- Drives the rotor wheel of a small drone from its motor.
- Wheel: 51 teeth, module 0.4, 20° pressure angle, profile shift −0.45, 1.8 mm wide, of acetal. Centres are 12 mm apart.
- Measured down from the motor's front face, the wheel lies from 1.7 to 3.5 mm at rest and rises by 0.3 mm in flight.
- Motor shaft: plain, 1 mm across, ending 4 mm below that face. A boss of 2.5 mm stands 0.5 mm out around it.
- Duty: 0.53 mN m at 28,000 rpm in hover, 0.88 mN m at 36,000 rpm at most, running dry.
- 300,000 a year.

The centres leave 2 × 12 / 0.4 − 51 = 9 teeth. So few would be undercut at the root, so the teeth are shifted outward by 0.45, matching the wheel.

That shift narrows the tips. With a full addendum they would end in an edge of about 0.01 mm, which can't be moulded. Cutting the addendum to 0.8 leaves 0.16 mm, on a tip diameter of 4.6 mm.

The pinion is 3 mm long and ends flush with the shaft. It covers the wheel at rest and when lifted, and stays 0.5 mm off the motor's boss.

A 0.95 mm bore presses on the 1 mm shaft, with about 1 mm of wall under the teeth. Both ends have a lead-in, so it goes on either way round.

Tooth force is 0.88 / 1.8 = 0.49 N, about 3 MPa at the root. Moulded acetal bears that easily and runs without grease.

The model, in build123d:

```python
"""Pinion. z = 0 is its end nearer the motor, 1 mm below the motor's front face, and z runs down the shaft."""

import math
from build123d import *

MODULE = 0.4
PINION_TEETH = 9
SHIFT = 0.45
BACKLASH = 0.1
MOTOR_SHAFT = 1
PINION_W = 3
PRESS = 0.05
BASE = (Align.CENTER, Align.CENTER, Align.MIN)
HANG = (Align.CENTER, Align.CENTER, Align.MAX)


def polar(r, angle, offset=0, z=0):
    """The point at radius r and that angle, moved sideways by offset, at height z."""
    c, s = math.cos(math.radians(angle)), math.sin(math.radians(angle))
    return (r * c - offset * s, r * s + offset * c, z)


def bore(d, start, end, mode=Mode.SUBTRACT):
    """A seat or short hole along z, without draft."""
    with Locations((0, 0, min(start, end))):
        Cylinder(d / 2, abs(end - start), align=BASE, mode=mode)


def lead_in(d, z, way, size=0.3):
    """Chamfers the mouth at z of a hole that runs from there in the direction way."""
    radii = [d / 2 + size, d / 2]
    with Locations((0, 0, z)):
        Cone(*radii[::way], size, align=BASE if way > 0 else HANG, mode=Mode.SUBTRACT)


def gear_outline(teeth, shift, addendum):
    """Involute teeth of 20 degrees, the first one on +x."""
    pitch, pressure = MODULE * teeth / 2, math.radians(20)
    base, tip, root = pitch * math.cos(pressure), pitch + MODULE * (addendum + shift), pitch - MODULE * (1.25 - shift)
    thick = MODULE * (math.pi / 2 + 2 * shift * math.tan(pressure)) - BACKLASH / 2
    start = max(root, base)

    def flank(r, tooth, way):
        roll = math.acos(min(base / r, 1))
        half = thick / (2 * pitch) + math.tan(pressure) - pressure - math.tan(roll) + roll
        return polar(r, 360 * tooth / teeth + way * math.degrees(half))

    with BuildSketch() as outline:
        with BuildLine():
            for k in range(teeth):
                for way in (-1, 1):
                    ThreePointArc(*[flank(r, k, way) for r in (start, (start + tip) / 2, tip)])
                Line(flank(tip, k, -1), flank(tip, k, 1))
                gap = [flank(start, k, 1), flank(start, k + 1, -1)]
                Polyline(gap[0], *([flank(root, k, 1), flank(root, k + 1, -1)] if root < base - 0.05 else []), gap[1])
        make_face()
    return outline.sketch


with BuildPart() as pinion:
    extrude(gear_outline(PINION_TEETH, SHIFT, 0.8), amount=PINION_W)
    bore(MOTOR_SHAFT - PRESS, 0, PINION_W)
    lead_in(MOTOR_SHAFT - PRESS, PINION_W, -1, 0.15)
    lead_in(MOTOR_SHAFT - PRESS, 0, 1, 0.15)

result = pinion.part
```
